Design the arm that joins one motor of a racing quadcopter to its body. We build 300 craft with four arms each, so 1,200 a year, and clubs will want a single spare for all corners.

Measure from the craft's centre, x and y along its centre lines. The motor axis is at (109, 109). The motor is 34 mm across, with four M3 holes on a 19 mm circle and a shaft screw that needs an 8 mm hole beneath it. It lifts 20 N, and crashes load the tip far harder.

At the body the arm lies between two flat plates; the upper one reaches out to x = 33. M3 screws pass through both plates at (5, 30) and (18, 34.5). A third, at (15.25, 15.25), carries the circuit boards and stays in place when an arm is changed. Neighbouring arms start at both centre lines.

The edges carry 5 mm wide light strips. A 37 x 10.6 mm wiring board lies on top, 73.5 mm in from the motor.

A line from the motor to the screw at (18, 34.5) runs at 39 degrees to x, so the arm follows it and that screw sits almost on its centre line.

The section is 22 x 6 mm, which leaves 0.5 mm above and below the light strips. A 30 x 5 mm slot hides under the wiring board. At its inner end, 86 mm from the motor, 17 mm of metal remains, and 20 N gives 20 x 86 / 102 = 17 MPa. In 7075-T6, with a yield of about 500 MPa, the arm bends only near 590 N.

The tip widens to 37 mm, so its edge stands outside the 34 mm motor all round and meets an obstacle before the motor does. The root has a 5 mm wide fork round the board screw, open toward the centre, so the arm slides outward with the boards standing.

All holes are plain and go straight through. Turned over, the arm fits the opposite hand, so one milling program serves all four corners.

The model, in CadQuery:

```python
"""Arm. Turned over, the same piece serves the other hand.

The origin is on the motor axis, at the arm's underside; x runs outward along the arm.
"""

import math
import cadquery as cq

ARM_T = 6
MOTOR_XY, ARM_ANGLE, ARM_W = 109, 39, 22
WAIST, BUTT = 25.5, 0.05  # half width of the body; the arm roots butt along both centre lines
ARM_TIP = [(24, 4, 3), (9, 18.5, 6), (-6, 18.5, 6), (-20, ARM_W / 2, 10)]
M3_CLEAR = 3.2
MOTOR_PCD, SHAFT_RELIEF = 19, 8  # four M3 on the 19 mm motor circle
STACK = 30.5  # standard 30.5 mm board stack
ROOT_SCREW = (5, 30)
POD_SCREW = (18, 34.5)
BOARD_SLOT = (30, 5)
BELL_SLOT = (10, 6.5)
BELL_SLOT_AT = 10.5
FORK_W = 5  # the root is forked round its stack screw, so that an arm pulls out with the boards in place
ARM_BOARD_AT = -73.5
COS, SIN = math.cos(math.radians(ARM_ANGLE)), math.sin(math.radians(ARM_ANGLE))


def to_arm(x, y):
    """A place in the frame's rear left quarter, in the arm's coordinates."""
    return (x - MOTOR_XY) * COS + (y - MOTOR_XY) * SIN, (y - MOTOR_XY) * COS - (x - MOTOR_XY) * SIN


def arm_edge(x, v):
    """How far along the arm the line at v reaches the frame's x."""
    return (x - MOTOR_XY + v * SIN) / COS


def outline(corners):
    """The closed outline through corners (x, y, radius)."""
    points = [cq.Vector(x, y) for x, y, _ in corners]
    wp = cq.Workplane("XY")
    for i, (_, _, radius) in enumerate(corners):
        corner = points[i]
        back = (points[i - 1] - corner).normalized()
        ahead = (points[(i + 1) % len(points)] - corner).normalized()
        half = back.getAngle(ahead) / 2
        setback = radius / math.tan(half)
        start, end = corner + back * setback, corner + ahead * setback
        middle = corner + (back + ahead).normalized() * (radius / math.sin(half) - radius)
        wp = wp.lineTo(start.x, start.y) if i else wp.moveTo(start.x, start.y)
        wp = wp.threePointArc((middle.x, middle.y), (end.x, end.y))
    return wp.close()


ARM_HOLES = [to_arm(*p) for p in (ROOT_SCREW, POD_SCREW)]
ARMPIT = (arm_edge(WAIST, -ARM_W / 2), -ARM_W / 2, 14)
FORK_U, FORK_V = to_arm(STACK / 2, STACK / 2)
FORK = [(arm_edge(BUTT, FORK_V + FORK_W / 2), FORK_V + FORK_W / 2, 1), (FORK_U + FORK_W / 2, FORK_V + FORK_W / 2, 2.4),
        (FORK_U + FORK_W / 2, FORK_V - FORK_W / 2, 2.4), ((BUTT - MOTOR_XY - (FORK_V - FORK_W / 2) * COS) / SIN, FORK_V - FORK_W / 2, 1.2)]
ARM_OUTLINE = (ARM_TIP + [(arm_edge(BUTT, ARM_W / 2), ARM_W / 2, 1), *FORK, (*to_arm(WAIST, BUTT), 0.5), ARMPIT]
               + [(u, -v, r) for u, v, r in reversed(ARM_TIP)])
ROOT_WINDOW = [(*to_arm(x, y), 2.1) for x, y in ((2.5, 11.5), (13, 20), (13, 25), (2.5, 25))]  # between the plates

arm = (
    outline(ARM_OUTLINE).extrude(ARM_T)
    .cut(outline(ROOT_WINDOW).extrude(ARM_T))
    .polarArray(MOTOR_PCD / 2, 45, 360, 4).circle(M3_CLEAR / 2).cutBlind(ARM_T)
    .pushPoints(ARM_HOLES).circle(M3_CLEAR / 2).cutBlind(ARM_T)
    .pushPoints([(0, 0)]).circle(SHAFT_RELIEF / 2).cutBlind(ARM_T)
    .pushPoints([(ARM_BOARD_AT, 0)]).slot2D(*BOARD_SLOT).cutBlind(ARM_T)
    .polarArray(BELL_SLOT_AT, -90, 180, 3).slot2D(*BELL_SLOT, 90).cutBlind(ARM_T)
)

result = arm
```
